Two of these make one propeller of a heavy six-rotor drone; seen from above it turns anticlockwise.

- Hub: the blade pivots 30 mm from the shaft on a 10 mm bush, between two plates 10 mm apart and 28 mm wide. Friction washers of at least 1.2 mm on both faces and a 0.6 mm spring share that gap.
- It folds by hand 108 degrees each way, past a 24 mm spacer on the shaft and above a motor 96 mm across, whose top lies 9 mm below the gap.
- The tip may reach 360 mm from the shaft.
- Lift: 42.5 N a blade at 3,100 rpm in hover, 85 N at 4,400 rpm. The motor gives 4 N m continuously for the pair.
- Rain, fertiliser dust and sun.
- 12,000 a year, all of one hand.

The root decides this blade. With lift acting 213 mm from the pivot, hover puts 42.5 N x 0.199 m = 8.5 N m on the section 14 mm out. A flat bar about 32 mm wide and 6.5 mm thick has some 220 mm3 there, so 38 MPa before centrifugal relief. Full thrust doubles that: 85 N x 0.199 m = 16.9 N m, or 77 MPa before relief, against about 110 MPa at which PA6-GF30 breaks once it has taken up moisture.

The root disc is 32 mm across and 6.6 mm thick, which leaves room for 1.4 mm washers. The neck leaves it at nearly the same width, so no sharp step crosses the load, and turns into an aerofoil by 65 mm out. Pitch then falls from 20 to 10 degrees and chord from 68 to 23 mm, at a tip radius of 355 mm.

At full speed a blade of about 69 g pulls an estimated 2.1 kN. Beside the 10.2 mm bore 144 mm2 remain, or 15 MPa on average.

I mould it in PA6-GF30, gated on a small flat at the root so that the fibres run outward.

The part in build123d (millimetres):

```python
"""Blade CCW. The origin lies on the pivot, 30 mm from the shaft, at the root's mid-height; X runs out to the tip and Z up."""

import math
from functools import cache
from build123d import *

DRAFT = 1
ROOT_D = 32
ROOT_T = 6.6
ROOT_FLAT = ROOT_D / 2 - 0.3  # from the pivot to the flat on which the blade's gate is trimmed
ROOT_RAMP = (3, 0.3)  # width and fall: from each washer's seat down to the neck, so that no step lies across the blade
BUSH = (6.1, 10, 10)  # the pivot screw clamps it between the plates; the blade turns on it under a wave washer
BLADE = [(0, 15.8, -15.8, 0, 6.2, 5.6), (10, 15.8, -15.8, 0, 6.4, 6.4), (25, 16, -19, 5, 6.6, 6), (45, 16.5, -29, 15, 6.6, 3.4), (65, 18, -43, 19, 6.2, 1.2),
         (85, 19, -49, 20, 5, 0.9), (165, 17, -37, 16, 3.6, 0.9), (325, 10, -13, 10, 1.8, 0.9)]
EDGE_CROWN = 0.06  # of an edge's thickness: both edges are crowned, for draft
BLADE_STEP, CAMBER = 20, 0.0028  # camber: of the chord, for each degree of pitch


def flipped(points):
    return [(x, -y) for x, y in reversed(points)]


def whole(half):
    return half + [p for p in flipped(half) if p[1]]


def taper(height, draft=DRAFT):
    return abs(height) * math.tan(math.radians(draft))


def blade_rows():
    """Sections at even steps along the blade."""
    steps = [(a, b, (x - a[0]) / (b[0] - a[0])) for a, b in zip(BLADE, BLADE[1:]) for x in range(a[0], b[0], BLADE_STEP)]
    return [tuple(u + (v - u) * t for u, v in zip(a, b)) for a, b, t in steps] + BLADE[-1:]


def blade_point(row, u, side=0):
    """A point of a blade section, u of the chord behind the leading edge: on the back (1), the face (-1) or the camber line."""
    x, lead, trail, pitch, thick, edge = row
    v = min(max(u, 0), 1)
    half = (edge + (thick - edge) * math.sin(math.pi * v ** 0.7)) / 2
    y = lead + (trail - lead) * u + abs(side) * EDGE_CROWN * edge * (2 * u - 1)
    return Vector(x, y, y * math.tan(math.radians(pitch)) + (lead - trail) * pitch * CAMBER * 4 * v * (1 - v) + side * half)


def blade_section(row):
    shares = [0, 0.1, 0.3, 0.55, 0.8, 1]
    back, face = ([blade_point(row, u, side) for u in shares] for side in (1, -1))
    lead, trail = (Edge.make_spline([blade_point(row, u, side) for side in (-1, 0, 1)], parameters=[0, 0.5, 1]) for u in (0, 1))
    return Wire([Edge.make_spline(back, parameters=shares), trail, Edge.make_spline(face, parameters=shares), lead])


@cache
def make_blade_ccw():
    r, h = ROOT_D / 2, ROOT_T / 2
    with BuildPart() as blade:
        with BuildSketch(Plane.XZ):
            Polygon(*whole([(0, -h), (r - ROOT_RAMP[0], -h), (r - taper(h, 2), ROOT_RAMP[1] - h), (r, 0)]), align=None)
        revolve(axis=Axis.Z)
        add(Solid.make_loft([blade_section(row) for row in blade_rows()]))
        split(bisect_by=Plane.YZ.offset(-ROOT_FLAT))
        Hole((BUSH[1] + 0.2) / 2)
    return blade.part


result = make_blade_ccw()
```
